A thin hollow robot arm, 29 mm deep and made of two bonded aluminium shells, must be joined to a steel hub so that it can be taken off, and this part sits in the arm's root to carry 48 N m of swing torque between them. Measured from the arm's rear face, the hub's 72 mm flange reaches in to 7 mm and its 40 mm pilot to 10.5 mm, with six evenly spaced M5 threads and, midway between two of them, one 4 mm dowel, all on a 60 mm circle. The hollow's closed end is a half circle of 45.7 mm radius with 7.7 mm rounded rear edges, the shells part at 9.5 mm, and the rear one has an 80.3 mm opening for the part; 150 a year.

Bolts would crush a thin shell, so they clamp a solid web, and glue spreads the load into the shells.

The web is 4 mm thick, between the hub's flange in a 72.5 x 7 mm recess behind and the bolt heads in front. Its 40 mm bore centres on the pilot, and the dowel hole fixes the angle. Each bolt's share is 48 / 0.03 / 6 = 267 N.

The outside follows the hollow with a 0.15 mm gap for adhesive, rounded edge included. A rim 1.5 mm thick runs on to 19 mm, past the joint at 9.5 mm, so the insert is bonded to both shells. Only about half of the rim touches the front shell: π × 45.5 × 9.5 = 1,360 mm², which carries 48 N m at about 0.8 MPa.

All of this is round, so it is turned. 7075 is strong for its weight, which suits the thin web. The surface is left bare for the glue.

The part in CadQuery (millimetres):

```python
"""Root insert."""

import math
import cadquery as cq

HUB_FLANGE = (72, 7)
HUB_PILOT = (40, 3.5)
ARM_PCD, ARM_DOWEL = 60, 4
ARM_WALL = 1.3
BOND = 0.15
ROOT_INSERT, INSERT_RIM = (80, 11), (1.5, 19)  # its face and its web; its rim's wall and height
LEAD_IN = 0.5
CLEARANCE = {5: 5.5}
DOWEL_FIT = 0.02  # under size where a dowel is pressed, over size where it slips

ROOT_R, EDGE_R = 47, 9
RIM_R, RIM_ROUND = ROOT_R - ARM_WALL - BOND, EDGE_R - ARM_WALL - BOND  # the insert fills the root of the hollow
RIM_FOOT = EDGE_R - math.sqrt(RIM_ROUND**2 - (ROOT_INSERT[0] / 2 - ROOT_R + EDGE_R) ** 2)

face_r = ROOT_INSERT[0] / 2
flange_r = HUB_FLANGE[0] / 2 + 0.25
pilot_r = HUB_PILOT[0] / 2

body = (
    cq.Workplane("XZ")
    .moveTo(RIM_R, INSERT_RIM[1] - LEAD_IN)
    .lineTo(RIM_R, EDGE_R)
    .tangentArcPoint((face_r, RIM_FOOT), relative=False)
    .lineTo(face_r, 0.3)
    .lineTo(face_r - 0.3, 0)
    .lineTo(flange_r + LEAD_IN, 0)
    .lineTo(flange_r, LEAD_IN)
    .lineTo(flange_r, HUB_FLANGE[1])
    .lineTo(pilot_r + LEAD_IN, HUB_FLANGE[1])  # 40 H7 on the hub's pilot
    .lineTo(pilot_r, HUB_FLANGE[1] + LEAD_IN)
    .lineTo(pilot_r, ROOT_INSERT[1])
    .lineTo(RIM_R - INSERT_RIM[0], ROOT_INSERT[1])
    .lineTo(RIM_R - INSERT_RIM[0], INSERT_RIM[1])
    .lineTo(RIM_R - LEAD_IN, INSERT_RIM[1])
    .close()
    .revolve(360, (0, 0), (0, 1))
)

result = (
    body.copyWorkplane(cq.Workplane("XY", origin=(0, 0, ROOT_INSERT[1])))
    .polarArray(ARM_PCD / 2, 30, 360, 6)
    .hole(CLEARANCE[5])
    .pushPoints([(ARM_PCD / 2, 0)])
    .hole(ARM_DOWEL + DOWEL_FIT)
)
```
